A bridge with glue guns hangs between two machine posts, and this part keeps its side plate 65 mm from the post at each bolt. An M8 bolt runs through the plate and this part into a threaded insert that lies flush in the post's 4 mm wall; the insert's mouth is 13 mm across. The plate's nearest edge is 25 mm from the bolt's axis. The bridge is 1420 mm wide over its two side plates, and the posts stand 1550 mm apart, which the welded frame holds to 3 mm either way. Allow for 10 kN of bolt tension. There are four on each machine, 100 a year, in a room that is wiped down damp.

The part only has to hold a distance under the bolt's tension, so it is a piece of thick-walled stainless 304 tube, sawn 62 mm long.

The bore is 9 mm, which lets the M8 bolt pass freely and still centres the tube.

The outside is 20 mm. The post end decides this: around the insert's 13 mm mouth a ring 3.5 mm wide still bears on the post's wall. The tube then presses on the wall and not only on the insert, so the bridge doesn't hang on the insert's grip alone. The 9 mm bore is smaller than the mouth, so the tube also covers the insert's rim and the bolt can't draw it out. It also stays 15 mm inside the plate's nearest edge.

The section is π/4 x (20² - 9²) = 250 mm², so 10 kN gives 40 MPa, and 55 MPa on the ring at the wall, well below yield. Both ends are plain and alike, and the piece goes in either way round.

The length is 62 mm to leave room for the frame's 3 mm. Pieces of 65 mm would fill the span with no play: 1420 + 2 x 65 = 1550 mm, so between posts that stand 1547 mm apart they wouldn't go in, and at 1553 mm the bolts would have to pull a gap shut. With 62 mm, 1.5 to 4.5 mm is left on each side; stainless shim rings, 20 mm outside and 9 mm inside, fill it, chosen at assembly and laid at the plate's end.

The part in CadQuery (millimetres):

```python
"""Bridge spacer."""

import cadquery as cq

HALF = 875
TUBE = 100
INNER = HALF - TUBE
BRIDGE_Y = 700
SHIM_T = 3  # nominal room for shims between the plate's face, at y = 0, and the tube

result = (
    cq.Workplane("XZ", origin=(0, SHIM_T, 0))
    .circle(20 / 2)
    .circle(9 / 2)
    .extrude(-(INNER - BRIDGE_Y - 10 - SHIM_T))
)
```
